Two parallel beams carry the belt conveyors of a robot's deck out to both sides of a central steel plate. Measured from the beam's middle, the plate reaches 135 mm to each side under the beam and is open beneath the points at 10 mm. The conveyors' feet rest 40 mm above the plate, with M6 threads facing down at ±10 and ±395.5 mm. Trays hang from below on M4 screws at ±175 and ±355 mm. Motor leads with 20 mm plugs cross the beam at ±247 mm. The feet's cut-outs leave 41 mm of width, and the end walls stand at ±433 mm. With a 50 kg parcel at the belt's end, one outer foot can press with 1,050 N. Quantity: 600 a year.

The outer foot overhangs the plate by 260 mm, so the beam bends with 1,050 x 0.26 = 273 N m. A 40 mm square tube with 2 mm walls has a section modulus of about 3,500 mm³. That gives 78 MPa, a third of what S235 yields at. The steel also welds to the plate. Solid bar would only add mass.

The tube is sawn to 812 mm, just past the outer feet. Its screws have to come from inside: each foot has a 6.6 mm hole in the upper wall and, below it, a 13 mm hole that passes the 10 mm head of an M6 screw and its key.

For the trays, the lower wall has four 6 mm holes for blind rivet nuts, because an ordinary nut can't be held in there. The leads cross through 25 mm holes in both side walls, which leave room for a sleeve round the plugs. These holes lie at mid-height, where they cost little bending strength. All holes are drilled in a jig.

The part in CadQuery (millimetres):

```python
"""Deck tube."""

import cadquery as cq

CLEAR = {3: 3.4, 4: 4.5, 5: 5.5, 6: 6.6, 8: 9.0, 12: 13.0}  # ISO 273 clearance holes
BELT_MOTOR_L = 105
SERVO_SOCKETS = (12, 40)
BELT_BOX_L = 62
WALL_X = 403
INNER_X = 16
INNER_T = 12
OUTER_X = 388
OUTER_T = 15
TUBE = 40
TUBE_WALL = 2
ACCESS_D = 13
GROMMET_D = 25
TRAY_X = 265
TRAY_L = 230
RIVET_NUT_D = 6
BOTH = (-1, 1)

SEAT_X = (INNER_X - INNER_T / 2, OUTER_X + OUTER_T / 2)
CABLE_X = [OUTER_X - BELT_BOX_L - BELT_MOTOR_L + z for z in SERVO_SOCKETS]
GROMMET_X = sum(CABLE_X) / 2
TRAY_HOLES = [s * (TRAY_L - 50) / 2 for s in BOTH]

seats = [(s * x, 0) for s in BOTH for x in SEAT_X]
rivet_nuts = [(s * TRAY_X + x, 0) for s in BOTH for x in TRAY_HOLES]
grommets = [(s * GROMMET_X, 0) for s in BOTH]

length = 2 * (WALL_X + 3)
bore = (
    cq.Workplane("XY")
    .box(length, TUBE - 2 * TUBE_WALL, TUBE - 2 * TUBE_WALL)
    .edges("|X")
    .fillet(TUBE_WALL)
)

top = cq.Workplane("XY", origin=(0, 0, TUBE / 2))
bottom = cq.Workplane("XY", origin=(0, 0, -TUBE / 2))
side = cq.Workplane("XZ", origin=(0, TUBE / 2, 0))

result = (
    cq.Workplane("XY")
    .box(length, TUBE, TUBE)
    .edges("|X")
    .fillet(2 * TUBE_WALL)
    .cut(bore)
    .copyWorkplane(top)
    .pushPoints(seats)
    .circle(CLEAR[6] / 2)
    .cutBlind(-TUBE_WALL)
    .copyWorkplane(bottom)
    .pushPoints(seats)
    .circle(ACCESS_D / 2)
    .cutBlind(TUBE_WALL)
    .copyWorkplane(bottom)
    .pushPoints(rivet_nuts)
    .circle(RIVET_NUT_D / 2)
    .cutBlind(TUBE_WALL)
    .copyWorkplane(side)
    .pushPoints(grommets)
    .circle(GROMMET_D / 2)
    .cutBlind(TUBE)
)
```
